A pump shaft overhangs its lower bearing, and a lump in the rotor could push it sideways. Design a catcher that the shaft touches before the rotor's disc rubs on its ring, where the gap is 0.75 mm all round.

Datum: the top of the steel floor that holds it. The floor is 12 mm thick with a 26 mm bore. The shaft is 19.97 mm across and turns at 3,450 rpm. Its bearing ends 99 mm above the datum, and the disc's lower edge is 21 mm below it. The floor may sit about 0.1 mm off the shaft's axis, and in normal running nothing should touch. Air holes begin 18.5 mm from the axis and must stay open. Water and air pass by; there's no grease. 40 a year.

The shaft touches only now and then, wet and without grease, so the bush is phosphor bronze, which rubs on stainless steel without seizing. Seat and bore are turned in one chucking to keep them concentric.

The bore is turned to 20.5 mm. Pressing the bush in closes it by about 0.06 mm, which leaves 0.23 mm clear of the shaft all round. That is more than the floor's 0.1 mm offset, so the shaft runs free. When the shaft does touch the bore's lower end, 110.5 mm below its bearing, the disc at 120 mm has moved about 0.25 mm, or 0.36 mm with the offset. It still clears its ring.

The body is 26.07 mm for a press fit in the floor's 26 mm bore, and as long as the floor is thick. A flange of 32 mm, 3 mm thick, stops it at depth and leaves 2.5 mm to the air holes. Chamfers of 0.5 mm ease pressing and keep the bore's upper edge off the shaft. The bore's lower edge, where the shaft touches first, has the same 0.5 mm chamfer; left sharp, it would take the first knock and turn up a burr toward the shaft.

CAD program (CadQuery, mm):

```python
"""Bush."""

import cadquery as cq

EDGE = 0.5  # broken edge of turned pieces
CHAMBER_FLOOR = 12
BUSH_D, BUSH_BORE, BUSH_GRIP, BUSH_FLANGE_D, BUSH_FLANGE_H = 26, 20.5, 0.07, 32, 3  # the shaft clears it with the floor 0.1 mm off its axis

r = (BUSH_D + BUSH_GRIP) / 2
bush = (
    cq.Workplane("XZ")
    .polyline([
        (r - EDGE, -CHAMBER_FLOOR),
        (r, EDGE - CHAMBER_FLOOR),
        (r, 0),
        (BUSH_FLANGE_D / 2, 0),
        (BUSH_FLANGE_D / 2, BUSH_FLANGE_H),
        (BUSH_BORE / 2 + EDGE, BUSH_FLANGE_H),
        (BUSH_BORE / 2, BUSH_FLANGE_H - EDGE),
        (BUSH_BORE / 2, EDGE - CHAMBER_FLOOR),
        (BUSH_BORE / 2 + EDGE, -CHAMBER_FLOOR),
    ])
    .close()
    .revolve(360, (0, 0, 0), (0, 1, 0))
)

result = bush
```
